Inside a robot's upper arm, air tubes and cables come out of the shoulder right beside a turning belt pulley. Something must keep them apart.

Measured from the shoulder axis and the front face of the shoulder flange:

- The flange's face is 84 mm across. A slot 25 mm wide, open upward, holds the leads. They lie just below the face and spread to 30 mm left of centre as they climb.
- The pulley's rim is 62 mm across and starts 2 mm in front of the face. It turns on a spacer 19 mm across.
- The arm's cavity is 72 mm wide just above the flange.
- From 72 mm up, another guard takes over.
- It must come out with a hand tool when the belt is changed.

Need: 150 a year.

There are only 2 mm between the leads and the pulley, so the guard is flat 1 mm sheet lying on the flange's face. That leaves 1 mm to the turning rim. I use 5052 aluminium, laser-cut, with no bends and no coating to add thickness.

The lower part is a disc of 82 mm, 1 mm inside the flange's edge. A tongue 66 mm wide rises from it to 71 mm, where the next guard begins 1 mm further on. The tongue covers the leads as they spread and leaves 3 mm to each side of the cavity.

The hole in the middle is 22 mm, which clears the turning spacer by 1.5 mm all round.

Three M3 screws on a 74 mm circle hold it, at the left, the right and the bottom. The top stays free of screws because the leads' slot is there.

The model, in FreeCAD:

```python
"""Pulley guard. x runs forward along the shoulder axis, with the flange's front face at x = 13.5; z runs up the arm from that axis."""

import math
import FreeCAD as App
import Part
from FreeCAD import Vector

X = Vector(1, 0, 0)
SLEEVE_D = 22
PILOT_D = 84
PILOT_X = 13.5
GUARD_T = 1
GUARD_Z = 72
TONGUE_W = 66
SCREW_HOLE_D = 3.4  # M3 clearance
CORNER_R = 3


def arm(r, angle, centre=(0, 0)):
    return centre[0] + r * math.cos(math.radians(angle)), centre[1] + r * math.sin(math.radians(angle))


def circle_of(x, d, angles, centre=(0, 0)):
    return [Vector(x, *arm(d / 2, a, centre)) for a in angles]


PULLEY_GUARD_SCREWS = circle_of(PILOT_X + GUARD_T, PILOT_D - 10, (0, 180, 270))

# Outline: the round plate, with the tongue rising from it
r = PILOT_D / 2 - 1
side = TONGUE_W / 2
top = GUARD_Z - 1
shoulder = math.sqrt(r**2 - side**2)

right_low = Vector(PILOT_X, side, shoulder)
left_low = Vector(PILOT_X, -side, shoulder)
right_corner = circle_of(PILOT_X, 2 * CORNER_R, (0, 45, 90), (side - CORNER_R, top - CORNER_R))
left_corner = circle_of(PILOT_X, 2 * CORNER_R, (90, 135, 180), (CORNER_R - side, top - CORNER_R))

outline = Part.Wire([
    Part.Arc(left_low, Vector(PILOT_X, 0, -r), right_low).toShape(),
    Part.LineSegment(right_low, right_corner[0]).toShape(),
    Part.Arc(*right_corner).toShape(),
    Part.LineSegment(right_corner[2], left_corner[0]).toShape(),
    Part.Arc(*left_corner).toShape(),
    Part.LineSegment(left_corner[2], left_low).toShape(),
])
guard = Part.Face(outline).extrude(X * GUARD_T)

guard = guard.cut(Part.makeCylinder(SLEEVE_D / 2, GUARD_T, Vector(PILOT_X, 0, 0), X))
for spot in PULLEY_GUARD_SCREWS:
    guard = guard.cut(Part.makeCylinder(SCREW_HOLE_D / 2, GUARD_T, spot, X * -1))

result = guard
Part.show(result)
```
